A pressure housing's top cap is pushed home by the sea, but on deck something must keep it on. Two of these pieces close round the joint and are opened at every battery change. All heights are in mm down from the housing's top face.

- Cap: boss 116 h9 from 0 to 43, flange 139 from 43 to 51.
- Tube: flange 139 from 51 to 63, neck 135 from 63 to 68.6, then the 144 barrel. The neck's corners have radii of 0.8 at the flange and 2.5 at the barrel.
- Hold the cap against 0.7 bar inside, which is 830 N.
- Lie flush with the barrel, so that nothing snags the rope.
- Open with a hand tool and come off sideways.
- Survive sea water next to painted aluminium.
- Quantity: 120 a year.

830 N is little for a lip that runs all round, so the shape follows access and fit. I choose 6061-T6, the same metal family as its neighbours, turned as a ring and split. The screws are of 316 stainless steel, which corrodes aluminium in sea water, so the ring is painted like its neighbours and the threads are greased at every closing.

The channel is 139.6 in diameter and 20.8 high, round two flanges that measure 139 and 20 together. That gives 0.3 of radial play and 0.8 of end play, with room for coatings. The lower lip has a bore of 135.6 and hooks 1.7 behind the tube's flange. Its chamfers of 0.5 and 1.5 clear the neck's radii.

The upper part has a bore of 116. The halves stand 0.5 apart, so tightening them clamps the boss and stops rattle.

Each half has a pocketed M5 hole at one end and an M5 thread at the other. Two identical pieces therefore make a ring, and this end needs only one kind. The screws lie 7.5 below the top, in the thick part, and their heads are sunk. Before they are loosened, the housing must be vented through the relief valve in its cap, since up to 830 N may still push the cap off. Whoever opens it on deck has only the housing to read, so I ask the designer of the barrel's label to print VENT BEFORE OPENING near its upper edge, in capitals 4 high and clear of the rope.

The model, in FreeCAD:

```python
"""Upper ring half, drawn upside down: z = 0 is the housing's top face, and z grows toward the barrel."""

import FreeCAD as App
import Part
from FreeCAD import Vector

CYLINDER_D = 144
UPPER_LIP = 43
INNER_LIP = 5
FLANGE_D, FLANGE_H, TUBE_FLANGE_H, NECK_D, BOSS_D = 139, 8, 12, 135, 116  # the flanges of cap and tube lie in the ring's channel
RING_PLAY = 0.3
RING_END_PLAY = 0.8
EDGE = 0.5
RING_GAP, RING_CHAMFERS = 0.5, (0.5, 1.5)  # the halves stand apart, so that they clamp the cap's boss; their lip clears the neck's radii
RING_SCREW_X, RING_SCREW_SEAT, RING_SCREW_Z, RING_POCKET, RING_THREAD_L = 64, 12, 7.5, 9.5, 15
CLEARANCE = {3: 3.4, 4: 4.5, 5: 5.5, 6: 6.6, 8: 9, 10: 10.5}


def section(points):
    """Half section of a turned piece, from (radius, z) corners."""
    corners = [Vector(r, 0, z) for r, z in points]
    return Part.Face(Part.makePolygon(corners + corners[:1]))


def ring_outline(lip):
    """A closure ring's outside and inside, from the cylinder's end to the seam."""
    outer, height, channel = CYLINDER_D / 2, lip + FLANGE_H + TUBE_FLANGE_H + INNER_LIP, FLANGE_D / 2 + RING_PLAY
    near, far = lip - RING_END_PLAY / 2, lip + FLANGE_H + TUBE_FLANGE_H + RING_END_PLAY / 2
    outside = [(outer - 3 * EDGE, 0), (outer, 3 * EDGE), (outer, height - EDGE), (outer - EDGE, height)]
    neck, (small, large) = NECK_D / 2 + RING_PLAY, RING_CHAMFERS
    inside = [(neck + large, height), (neck, height - large), (neck, far + small), (neck + small, far), (channel, far), (channel, near), (BOSS_D / 2, near), (BOSS_D / 2, 0)]
    return outside, inside


def slot(x, y, z, length, width):
    """Upright slot face in the plane at y, centred on (x, z), with length between the centres of its ends."""
    a, b, r = x - length / 2, x + length / 2, width / 2
    return Part.Face(Part.Wire([
        Part.LineSegment(Vector(a, y, z - r), Vector(b, y, z - r)).toShape(),
        Part.Arc(Vector(b, y, z - r), Vector(b + r, y, z), Vector(b, y, z + r)).toShape(),
        Part.LineSegment(Vector(b, y, z + r), Vector(a, y, z + r)).toShape(),
        Part.Arc(Vector(a, y, z + r), Vector(a - r, y, z), Vector(a, y, z - r)).toShape(),
    ]))


lip = UPPER_LIP
hand = -1

outside, inside = ring_outline(lip)
ring = section(outside + inside).revolve(Vector(0, 0, 0), Vector(0, 0, 1), 360)
ring = ring.common(Part.makeBox(2 * CYLINDER_D, CYLINDER_D, CYLINDER_D, Vector(-CYLINDER_D, -CYLINDER_D - RING_GAP / 2, -EDGE)))

into = Vector(0, -1, 0)
screw = Part.makeCylinder(CLEARANCE[5] / 2, RING_SCREW_SEAT, Vector(hand * RING_SCREW_X, 0, RING_SCREW_Z), into)
thread = Part.makeCylinder(5 / 2, RING_THREAD_L, Vector(-hand * RING_SCREW_X, 0, RING_SCREW_Z), into)
pocket = slot(hand * (RING_SCREW_X + RING_POCKET / 2), -RING_SCREW_SEAT, RING_SCREW_Z, RING_POCKET, RING_POCKET)
pocket = pocket.extrude(into * (CYLINDER_D / 2))
ring = ring.cut(screw).cut(thread).cut(pocket)

result = ring.removeSplitter()
Part.show(result)
```
